Beside the glass table of a measuring machine runs a slot in which the bridge's upright travels. This piece is the deck between table and slot. Datum: the table bar's outer face at deck height, mid-length; x to the front, y outward.

- The table bar has M4 threads at x ±250, ±450 and ±540, 15 mm below the deck.
- The upright's inner face passes at y = 39. Its front edge stops at x = 463.5, and a finger must have 25 mm left there.
- Ahead of the slot the deck closes up to the side cover, whose edge lies at y = 60.
- End covers begin at x ±631.5.
- A 22 mm panel device may be added later at x = 568.5, y = 24.
- Someone will lean a hand on it: 50 N at the slot's edge.
- Clean room, wiped daily, no sharp edge at the slot. 60 a year.

Sixty a year and a long thin shape point to 1.5 mm DC01 sheet, laser-cut, bent and powder-coated.

A 24 mm skirt turns down against the table bar and takes the six screws, so none shows on the deck. The top reaches out to y = 34, which leaves the upright 5 mm. There a 12 mm lip turns down: it stiffens the free edge and gives the hand a rounded bend instead of a cut edge. If 50 N at that edge spreads over 100 mm of sheet, the bend at the skirt sees 50 x 34 / 37.5 = 45 MPa.

The slot ends at x = 493.5, 30 mm ahead of the upright's last position. From there the sheet widens to y = 59.5, half a millimetre short of the side cover. The lip stops 3 mm before the step, so that the bend doesn't tear into the corner. A 22.3 mm hole is cut for the panel device and can be plugged until it is wanted.

Across the slot's end, from y = 30 to 59.5, a finger meets a cut edge and no bend, and the lip's end and foot are cut edges too. Left square, they would be sharp edges at the slot, which the brief rules out. So the blank's outline is rounded to 0.5 mm on both faces before the sheet is bent and coated; that leaves 0.5 mm of flat between the two rounds. Its outer corners, among them the one at x = 493.5, y = 59.5 and the lip's two lower ones, are cut to a 2 mm radius. The two inner corners of the 3 mm gap beside the lip lie only 1 mm from the bend and get 0.5 mm.

The part in FreeCAD (millimetres):

```python
"""Near deck strip. The origin is the brief's datum, but outward is -y here."""

import math
import FreeCAD as App
import Part
from FreeCAD import Vector

SIDES = (-1, 1)
SHEET = 1.5
LIP = 12
CORNER_R, BREAK_R = 2, 0.5  # the blank's outer corners, and its edges on both faces
SEAM = 1
CLEARANCE = {2.5: 2.9, 3: 3.4, 4: 4.5, 5: 5.5, 6: 6.6, 8: 9}
DECK = 800
FRONT = 560
END_COVER_W = 60
BED_L = 1350
SPACER = 15
CABINET_L = BED_L + 2 * (SPACER + SHEET)
BED_X = FRONT - CABINET_L / 2
SIDE_COVER_L = CABINET_L - 2 * (END_COVER_W + SEAM)
SLOT_IN, SLOT_OUT, SLOT_END = 614, 640, 362
BUTTON_X, BUTTON_Y, BUTTON_HOLE = 437, 604, 22.3  # 22 mm panel hole to IEC 60947-5-1
GLASS_W = 1106
GLASS_GAP = 2
STRIP_W = 25
STRIP_T = 3
OPENING_W = GLASS_W + 2 * GLASS_GAP
FRAME_Y = OPENING_W / 2 + STRIP_W
BEARER_H = 60
BEARER_TOP = DECK - STRIP_T
BEARER_MID = BEARER_TOP - BEARER_H / 2


def folded(t, edge, corner, foot, low, high):
    """A sheet bent down at y = corner, from its flat edge at y = edge to its foot at z = foot. The inside radius is t."""
    s = 1 if edge > corner else -1
    y, z = corner + s * 2 * t, -2 * t  # centre of the bend
    k = math.sqrt(0.5)

    def at(py, pz):
        return Vector(low, py, pz)

    def bend(r):
        return Part.Arc(at(y, z + r), at(y - s * r * k, z + r * k), at(y - s * r, z)).toShape()

    section = Part.Wire([
        Part.LineSegment(at(edge, 0), at(y, 0)).toShape(),
        bend(2 * t),
        Part.LineSegment(at(corner, z), at(corner, foot)).toShape(),
        Part.LineSegment(at(corner, foot), at(corner + s * t, foot)).toShape(),
        Part.LineSegment(at(corner + s * t, foot), at(corner + s * t, z)).toShape(),
        bend(t),
        Part.LineSegment(at(y, -t), at(edge, -t)).toShape(),
        Part.LineSegment(at(edge, -t), at(edge, 0)).toShape(),
    ])
    return Part.Face(section).extrude(Vector(high - low, 0, 0))


def make_near_deck_strip():
    """The deck between glass and slot; ahead of the slot it widens to take a 22 mm button."""
    wide, end = SLOT_IN - FRAME_Y, SLOT_END - BED_X
    half = SIDE_COVER_L / 2
    skirt = folded(SHEET, wide - 4, 0, -2 * LIP, -half, half)
    lip = folded(SHEET, wide - 6, wide, -LIP, -half, end - 3)
    tab = Part.makeBox(half - end, SLOT_OUT - FRAME_Y - 0.5 - (wide - 6), SHEET, Vector(end, wide - 6, -SHEET))
    p = skirt.multiFuse([lip, tab]).removeSplitter()

    for r, in_gap in ((CORNER_R, False), (BREAK_R, True)):  # corners across the sheet; those in the gap beside the lip have less room
        p = p.makeFillet(r, [e for e in p.Edges if abs(e.Length - SHEET) < 0.01 and (abs(e.CenterOfMass.y - wide + 4) < 0.01) == in_gap])
    # from the skirt's foot it runs on round the whole outline; done before bending and coating
    p = p.makeFillet(BREAK_R, [e for e in p.Edges if e.CenterOfMass.z < -2 * LIP + 0.01 and e.BoundBox.XLength > 1])

    p = p.cut(Part.makeCylinder(BUTTON_HOLE / 2, SHEET + 2, Vector(BUTTON_X - BED_X, BUTTON_Y - FRAME_Y, -SHEET - 1)))
    p = p.mirror(Vector(0, 0, 0), Vector(0, 1, 0))

    # clearance holes for the M4 deck screws, with 1 mm of play
    d = CLEARANCE[4] + 1
    z = BEARER_MID + 18 - DECK
    screws = [Part.makeCylinder(d / 2, SHEET + 1, Vector(i * x, -SHEET - 0.5, z), Vector(0, 1, 0)) for i in SIDES for x in (250, 450, 540)]
    return p.cut(screws)


result = make_near_deck_strip()
Part.show(result)
```
